Cargo plates hang in a shallow bay under an aircraft's wing. They are drawn up by hand against the bay's ceiling, which is the part wanted here.

x is from the centreline, y aft from the wing's apex, in mm.

- Side faces: a rib at x = 56.5 and a landing-gear plate at x = 247.
- Two cross walls, each 3 mm thick, end under the ceiling. Their outer faces are at y = 293.5 and 406.5.
- The ceiling slopes down 5.3° toward the rear and rises 2.2° outboard, 7.4 mm from the rib to the landing-gear plate.
- Two M4 screws come up through it at x = 100 and 204, y = 343. Each carries a retaining washer, 8 mm across and 0.8 mm thick, on top of the plates.
- Over each screw a separate beam, 8 mm deep, runs from wall to wall and carries the cargo's weight.

The ceiling also braces the bay against skewing. Four a year.

The beams take the cargo's weight, so the ceiling has three smaller jobs: a flat face for the plates, a seat for the beams and a panel that keeps the bay square. Plywood 1.5 mm thick is stiff enough in its own plane for the last, and the beams back it where the plates press.

It covers the whole bay out to the walls' outer faces, so that it lies on both walls over their full 3 mm and is glued there and along both sides. The outline is worked out on the slope, which makes it slightly longer than it looks in plan.

The two holes are 9 mm across, not a clearance size for M4. The retaining washers sit on top of the plates, and in a small hole they would hold the stack 0.8 mm off the ceiling. In these they disappear, and the plates bear flat. The piece is laser-cut and painted after gluing.

CAD program (build123d, mm):

```python
"""Bay roof. The stack is drawn up against it; its holes take the washers that keep the screws in the stack.

It is drawn flat: x outboard, y aft, z up. The origin is in mid-thickness, at x = 150.6, y = 348.5 of the aircraft."""

from math import acos, radians, sin, tan
from build123d import *

HALF_SPAN = 1500
ROOT_X = 255
ROOT_CHORD, TIP_CHORD = 556, 385
SWEEP = 21
APEX_Z = 200
SECTION = [(ROOT_CHORD, -69, TIP_CHORD, 0), (17, -19, 11, 18), (-8, -1, -6, 11), (19, 23, 17, 60), (45, 34, 51, 95), (76, 40, 87, 160), (115, 41.5, 116, 160),
           (160, 37.5, 138, 210), (215, 29, 155, 220), (275, 16.5, 170, 200), (344, -2, 184, 270), (ROOT_CHORD, -68, TIP_CHORD, 0)]
RIB_T = 3
PYLON_X = 55
CORE_T = 6
FACE_T = 1
PLATE_T = CORE_T + 2 * FACE_T
BAY_Y = (295, 405)
BAY_DEPTH = 27
ROOF_T = 1.5
STUDS = [(100, 343), (204, 343)]
X = Vector(1, 0, 0)
Y = Vector(0, 1, 0)


def station(x):
    return Plane((x, 0, 0), Y, X)


def frame_at(y):
    return Plane((0, y, 0), X, -Y)


def between(x0, x1):
    return -station(x0), station(x1)


def meet(*planes):
    (a, b, c), d = [p.z_dir for p in planes], [p.z_dir.dot(p.origin) for p in planes]
    return (b.cross(c) * d[0] + c.cross(a) * d[1] + a.cross(b) * d[2]) / a.dot(b.cross(c))


def above(plane, x, y):
    return meet(plane, station(x), frame_at(y))


def laid(plane, near, along):
    """The same plane with its origin next to near and its x toward along."""
    n = plane.z_dir
    return Plane(near - n * n.dot(near - plane.origin), along - n * n.dot(along), n)


def local(on, point):
    return tuple(on.to_local_coords(point))[:2]


def tip_height(k, nose=2):
    if k == nose:
        return SECTION[k][1]
    near = k + (1 if k < nose else -1)
    (y0, z0, tip0, _), (y1, z1, tip1, _) = SECTION[near], SECTION[k]
    return tip_height(near) + (tip1 - tip0) * (z1 - z0) / (y1 - y0)


CORNERS = [Vector(0, y, APEX_Z + z) for y, z, _, _ in SECTION]
RULES = [(Vector(HALF_SPAN, HALF_SPAN * tan(radians(SWEEP)) + row[2], APEX_Z + tip_height(k)) - CORNERS[k]).normalized() for k, row in enumerate(SECTION)]
FACETS = [Plane(a, rule, rule.cross(b - a)) for a, b, rule in zip(CORNERS, CORNERS[1:], RULES)]
BOTTOM = FACETS[0]


def inset(bound, on, t):
    """A square-cut edge on a sheet t thick clears a slanted bound at the nearer of its two faces."""
    return bound.offset(-abs(bound.z_dir.dot(on.z_dir)) * t / 2)


def region(on, t, *bounds):
    """Corners of what lies within the bounds, for a sheet t thick on that plane; with -t, of a hole that clears them."""
    points = [(-3000, -3000), (3000, -3000), (3000, 3000), (-3000, 3000)]
    for bound in (inset(b, on, t) for b in bounds):
        n = bound.z_dir
        out = [n.dot(on.x_dir) * u + n.dot(on.y_dir) * v + n.dot(on.origin - bound.origin) for u, v in points]
        kept = []
        for p, q, a, b in zip(points, points[1:] + points[:1], out, out[1:] + out[:1]):
            kept += [p] * (a <= 0)
            if a * b < 0:
                kept.append((p[0] + (q[0] - p[0]) * a / (a - b), p[1] + (q[1] - p[1]) * a / (a - b)))
        points = kept
    return points


def shape(corners, radius=0):
    """Face within straight lines; a corner is (u, v) or (u, v, its own radius)."""
    points, ends, edges = [Vector(c[0], c[1]) for c in corners], [], []
    for k, (p, c) in enumerate(zip(points, corners)):
        r = c[2] if len(c) > 2 else radius
        a, b = (points[k - 1] - p).normalized(), (points[(k + 1) % len(points)] - p).normalized()
        half = acos(max(-1, a.dot(b))) / 2
        ends.append((p + a * r / tan(half), p + (a + b).normalized() * (r / sin(half) - r), p + b * r / tan(half)) if r else (p,))
    for here, there in zip(ends, ends[1:] + ends[:1]):
        edges += [Edge.make_three_point_arc(*here)] if len(here) == 3 else []
        edges.append(Edge.make_line(here[-1], there[0]))
    face = Face(Wire(edges))
    return face if face.normal_at().Z > 0 else -face


def disc(u, v, d):
    return Face(Wire.make_circle(d / 2, Plane((u, v, 0))))


BAY_ROOF = -BOTTOM.offset(-BAY_DEPTH)  # its underside, facing up
ROOF_PLANE = laid(BAY_ROOF.offset(ROOF_T / 2), Vector(150, sum(BAY_Y) / 2, APEX_Z), X)
BAY_ENDS = frame_at(BAY_Y[0] - RIB_T / 2), -frame_at(BAY_Y[1] + RIB_T / 2)
BAY_SIDES = between(PYLON_X + RIB_T / 2, ROOT_X - PLATE_T)


def stud_places(out):
    """Along the payload's screws, out below the roof, pointing down."""
    return [Plane(above(BAY_ROOF, *at) - BAY_ROOF.z_dir * out, z_dir=-BAY_ROOF.z_dir) for at in STUDS]


t = ROOF_T
outline = shape(region(ROOF_PLANE, ROOF_T, *BAY_ENDS, *BAY_SIDES))
holes = [disc(*local(ROOF_PLANE, p.origin), 9) for p in stud_places(0)]
lugs = ()
within = None

with BuildPart() as piece:
    with BuildSketch(Plane.XY.offset(-t / 2)):
        add(outline)
        if within:
            add(shape(within), mode=Mode.INTERSECT)
        for lug in lugs:
            add(lug)
        if holes:
            add(list(holes), mode=Mode.SUBTRACT)
    extrude(amount=t)

result = piece.part
```
